Please design the gripping surface for the first link of a robot hand's two shorter fingers.

Datum: centre of the link's knuckle end; x along the link, y toward the palm side.

- The link is a bar 12 mm wide and 10 thick. It ends in rollers of 6 mm radius at x 0 and 5 mm at x 34, where the joints bend by up to 110° and 130° toward the palm. Both rolling faces must stay free.
- Each side of the link has a round pocket at x 16, 4 mm across and 0.7 deep.
- Two sensor leads of 0.8 mm lie side by side along the middle of its back and must be able to slide.
- The next finger, which has the same piece, leaves room for a width of 18 mm when the two lie parallel, 18 mm between centres.

The finger carries a quarter of a 7 kg load, 17 N, on smooth handles that must not be marked. A worn piece is replaced by hand, without tools or glue. Number needed: 80 a year.

A silicone sleeve gives friction and softness, and can be pulled off when worn. It is moulded round a core 0.2 mm smaller than the link on each face, so it grips by its own tension. Two studs inside snap into the link's pockets and stop it creeping toward a joint under load.

It runs from x 4.2 to 31.2 and is barrel-shaped. In the middle there are 4 mm of silicone on the palm side, where the handle presses. Toward the ends this falls to 1.5 mm, so that neighbouring pads have room when the joints bend. The width of 18 mm takes up all the room beside the next finger: when the two lie parallel, their soft sides may touch.

Along the back a channel 2.2 mm wide stands 1.1 mm clear of the link. The leads slide in it as the finger bends, under 1.9 mm of silicone in the middle and 1.1 mm at the ends.

CAD program (FreeCAD, mm):

```python
"""Short pad."""

import math
import FreeCAD as App
import Part
from FreeCAD import Vector

STRETCH = 0.2  # the silicone is moulded so much tighter, all round, than what it is pulled over
LINK_W = 12
LINK_T = 10
SHORT_L = 34
PAD_MIDDLE, PAD_LIP = (9, 8.8, 8, 3), (7.4, 6.3, 7.2, 5)  # half width, palm side, back, squareness
PADS = {"Short pad": (4.2, SHORT_L - 2.8)}  # from, to
STUD_D = 4
STUD_H = 0.7
PAD_STUD = 16
LEAD_D = 0.8
SIDES = (1, -1)


def polar(r, angle):
    return r * math.cos(math.radians(angle)), r * math.sin(math.radians(angle))


def oval(n, count=20):
    """Points round a unit superellipse: n = 2 is a circle, 6 nearly a square."""
    points = []
    for k in range(count):
        c, s = polar(1, 360 * k / count)
        size = (abs(c) ** n + abs(s) ** n) ** (1 / n)
        points.append((c / size, s / size))
    return points


def skin_through(sections):
    """A smooth solid through closed sections, each a list of points."""
    wires = []
    for points in sections:
        curve = Part.BSplineCurve()
        curve.interpolate(
            Points=[Vector(*p) for p in points],
            PeriodicFlag=True,
            Parameters=[float(k) for k in range(len(points) + 1)],
        )
        wires.append(Part.Wire([curve.toShape()]))
    return Part.makeLoft(wires, True, False, False, 8)


def studs(x):
    """The studs that are pressed into the pockets in a link's sides."""
    height = LINK_W / 2 + STUD_H
    return [
        Part.makeCylinder((STUD_D + 0.06) / 2, height, Vector(x, 0, side * (LINK_W / 2 - STUD_H)), Vector(0, 0, side))
        for side in SIDES
    ]


def digit_form(rows):
    return skin_through([
        [(x, v * (palm + back) / 2 + (palm - back) / 2, u * half) for u, v in oval(n)]
        for x, half, palm, back, n in rows
    ])


def pad_form(start, end):
    """A barrel, fullest on the palm side."""
    slim = [(k / 3 - 1) ** 2 for k in range(7)]
    rows = [[a + (b - a) * f for a, b in zip(PAD_MIDDLE, PAD_LIP)] for f in slim]
    return digit_form([(start + (end - start) * k / 6, *row) for k, row in enumerate(rows)])


def pad_core(start, end):
    length = end - start
    thick = LINK_T - 2 * STRETCH
    width = LINK_W - 2 * STRETCH
    core = Part.makeBox(length, thick, width, Vector(start, -thick / 2, -width / 2))

    lead = 2 * LEAD_D + 0.6
    channel = Part.makeBox(length, lead, lead, Vector(start, -LINK_T / 2 - lead / 2, -lead / 2))
    channel = channel.makeFillet(0.5, [e for e in channel.Edges if e.BoundBox.XLength > length / 2])

    return core.fuse(channel).removeSplitter().cut(studs(PAD_STUD))


name = "Short pad"

start, end = PADS[name]
result = pad_form(start, end).cut(pad_core(start - 1, end + 1))
Part.show(result)
```
